This part carries a thruster's nozzle ring on the nose of its motor, and the propeller's water flows through it. We build 84 a year.

Datum: the thruster's axis and the front face of the nose flange. The flange is 116 mm across, with four M6 screws on a 103 mm circle at 45°. Inside them a round land 72 mm across stands 4 mm proud. The nozzle's flat end lies 8 mm ahead of the flange. It is 226 mm outside and 200 mm in the bore, with four M4 threads on a 216 mm circle at 0° and 90°.

A 196 mm propeller runs in that bore and must not touch. The nozzle takes about half of the thruster's 480 N along the axis. Block as little of the inlet as you can. Sea water, either direction of flow.

The gap between flange and nozzle is 8 mm and both faces are flat, so an 8 mm aluminium plate does the job. It is laser cut and drilled, with nothing to machine on its faces.

A 116 mm disc covers the flange, and four arms 11 mm wide run out to the nozzle. They cover 4 × 11 × 42 = 1,850 mm² of the 20,800 mm² inlet, about 9%. With 60 N on each arm and 50 mm from disc to screw, bending is 3,000 / 117 = 26 MPa. Fillets of 10 mm ease the roots.

The propeller has 2 mm of radial clearance. The 72.6 mm centre hole locates on the nose's land within 0.3 mm, and the 4.5 mm holes let the nozzle shift 0.25 mm more. The propeller therefore stays clear without dowels.

CAD program (OpenSCAD, mm):

```openscad
// Nozzle spider. Z runs along the thruster's axis toward the nozzle, from the back of the nose flange; the flange's front face, the brief's datum, is at z = 8.

$fn = 96;

FLANGE_D = 116;
FLANGE = 8;
FLANGE_CIRCLE = 103;
NOZZLE_FRONT = 16;
NOZZLE_D = 226;
NOZZLE_CIRCLE = 216;
CLEAR_4 = 4.5;
CLEAR_6 = 6.6;
BORE_R = 36.3;
ARM_WIDTH = 11;
ARM_FILLET = 10;
eps = 0.1;

module slot(length, width) {
    hull()
        for (side = [-1, 1])
            translate([side * (length - width) / 2, 0])
                circle(d = width);
}

// Holes down from z, evenly spaced on a circle.
module drilled(circle_d, z, count, start, d, depth) {
    for (k = [0 : count - 1])
        rotate([0, 0, start + 360 * k / count])
            translate([circle_d / 2, 0, z - depth - eps])
                cylinder(d = d, h = depth + 2 * eps);
}

module outline() {
    difference() {
        // Fillets the inner corners between the arms and the ring.
        offset(r = -ARM_FILLET)
            offset(delta = ARM_FILLET)
                union() {
                    circle(d = FLANGE_D, $fn = 192);
                    for (angle = [0, 90])
                        rotate(angle)
                            slot(NOZZLE_D, ARM_WIDTH);
                }
        circle(r = BORE_R, $fn = 192);
    }
}

difference() {
    translate([0, 0, FLANGE])
        linear_extrude(height = NOZZLE_FRONT - FLANGE)
            outline();
    drilled(FLANGE_CIRCLE, NOZZLE_FRONT, 4, 45, CLEAR_6, NOZZLE_FRONT - FLANGE);
    drilled(NOZZLE_CIRCLE, NOZZLE_FRONT, 4, 0, CLEAR_4, NOZZLE_FRONT - FLANGE);
}
```
